- Closes the top and the bottom of an indoor, wall-mounted switchboard cabinet.
- The cabinet body is a folded channel of 2.66 mm sheet, 927 mm wide and 264 mm deep outside, with inner bend radii of 2.2 mm. Its front lips leave a mouth 867 mm wide.
- Each side of the body has four 5.2 mm holes, 14 mm from the end and 33, 99, 165 and 231 mm from the back.
- A flat vent cover lies across the front, 264 mm from the back. Its M6 screw is 14 mm from the end. Seen from the front, it is 22.5 mm left of centre at top and bottom alike.
- At the top, an M6 earth-bonding screw is driven from above.
- Sixteen 500 kcmil cables enter from above, where the installer chooses to cut.
- The wall keeps the channel square; the board's weight goes through the back.
- Dry room, up to 40 °C. 8,000 a year.

One wall has to suit both ends and leave the installer a clear field for his cable entries. I laser cut it from 2.66 mm galvanised steel, fold a flange on all four sides, tap it and powder coat it. The M6 threads are plugged for coating, and the bonding screw's seat on the outside is masked, as paint there would insulate the earth bond.

- **Width:** 920.7 mm, which is 1 mm less than the 921.7 mm between the channel's sides. A wall that took all the room would be too tight: its own powder coat, about 0.08 mm a face, would make it 0.16 mm too wide, and folding varies by more. The rivets draw up the 0.5 mm a side, which brings the channel's lips in as well and leaves a mouth of 866 mm.
- **Flanges:** 28 mm deep, so the rivets, 14 mm from the end, sit in their middle. Each side flange takes four 5 mm rivets.
- **Front flange:** 865 mm wide. Once riveted, it fits between the lips with 0.5 mm at each end and lies flush with them, so the vent cover lies flat.
- **Corners:** notched, so that they clear the channel's bends and need no welding.
- **Vent screw:** the bottom wall is the top one turned half round, which would put a single hole on the wrong side. I tap two M6 holes, 22.5 mm either side of centre, and each end uses one.
- **Middle:** blank but for the M6 bonding hole near the front edge.

The model, in build123d:

```python
"""End wall. Drawn as the top one; its flanges go into the box."""

from math import dist
from build123d import *

SIDES = (-1, 1)
BOX_W = 927
BOX_D = 264
BOX_T, BOX_R, BOX_FLANGE = 2.66, 2.2, 30
END_FLANGE, END_GAP = 28, 0.5
SIDE_GAP = 0.5  # a side, for powder coat and folding; the rivets draw the channel in by as much
RIVET_D, RIVET_IN, RIVET_PITCH, SIDE_RIVETS = 5, 14, 66, 4
BOND_SCREW = (-88, BOX_D - 14)
CENTRE = -22.5  # the vent cover's screw, left of the middle
VENT_SCREW = 14
RIVET_DEPTHS = [BOX_D / 2 + (n - (SIDE_RIVETS - 1) / 2) * RIVET_PITCH for n in range(SIDE_RIVETS)]
UP = (Align.CENTER, Align.CENTER, Align.MIN)
CUT = Mode.SUBTRACT


def folded(points, thickness, radius):
    """The section of a bent strip, from its middle line and inner bend radius."""
    ways = [((b[0] - a[0]) / dist(a, b), (b[1] - a[1]) / dist(a, b)) for a, b in zip(points, points[1:])]
    faces = {1: [], -1: []}
    for (x, y), a, b in zip(points, [ways[0], *ways], [*ways, ways[-1]]):
        reach = thickness / 2 / (1 + a[0] * b[0] + a[1] * b[1])
        turn = a[0] * b[1] - a[1] * b[0]
        for side in SIDES:
            bend = 0 if a is b else radius if turn * side > 0 else radius + thickness
            faces[side].append(((x - side * reach * (a[1] + b[1]), y + side * reach * (a[0] + b[0])), bend))
    rim = faces[-1] + faces[1][::-1]
    with BuildSketch() as sketch:
        Polygon(*(point for point, _ in rim), align=None)
        for point, bend in rim:
            if bend:
                fillet(sketch.vertices().sort_by_distance(point)[0], bend)
    return sketch.sketch


def holes(points, diameter, z0, z1):
    with Locations(*((x, y, z0) for x, y in points)):
        Cylinder(diameter / 2, z1 - z0, align=UP, mode=CUT)


def cross_holes(points, diameter, length):
    """Holes along Y through (x, z)."""
    with Locations(*((x, 0, z) for x, z in points)):
        Cylinder(diameter / 2, length, rotation=(90, 0, 0), mode=CUT)


half, t, corner = BOX_W / 2 - BOX_T - SIDE_GAP, BOX_T, BOX_T + BOX_R + END_GAP
with BuildPart() as wall:
    sides = folded([(-half + t / 2, -END_FLANGE), (-half + t / 2, -t / 2), (half - t / 2, -t / 2), (half - t / 2, -END_FLANGE)], t, BOX_R)
    extrude(Plane.XY.offset(BOX_D / 2) * sides, BOX_D / 2 - t - corner, both=True)
    back = folded([(-END_FLANGE, 1.5 * t), (-t / 2, 1.5 * t), (-t / 2, BOX_D / 2)], t, BOX_R)
    extrude(Plane.YZ * back, half - corner, both=True)
    front = folded([(-END_FLANGE, BOX_D - t / 2), (-t / 2, BOX_D - t / 2), (-t / 2, BOX_D / 2)], t, BOX_R)
    extrude(Plane.YZ * front, BOX_W / 2 - SIDE_GAP - BOX_FLANGE - END_GAP, both=True)
    holes([(s * CENTRE, -VENT_SCREW) for s in SIDES], 6, BOX_D - t, BOX_D)
    cross_holes([BOND_SCREW], 6, 2 * t)
    with Locations(*((0, -RIVET_IN, z) for z in RIVET_DEPTHS)):
        Cylinder(RIVET_D / 2 + 0.1, BOX_W, rotation=(0, 90, 0), mode=CUT)

result = wall.part
```
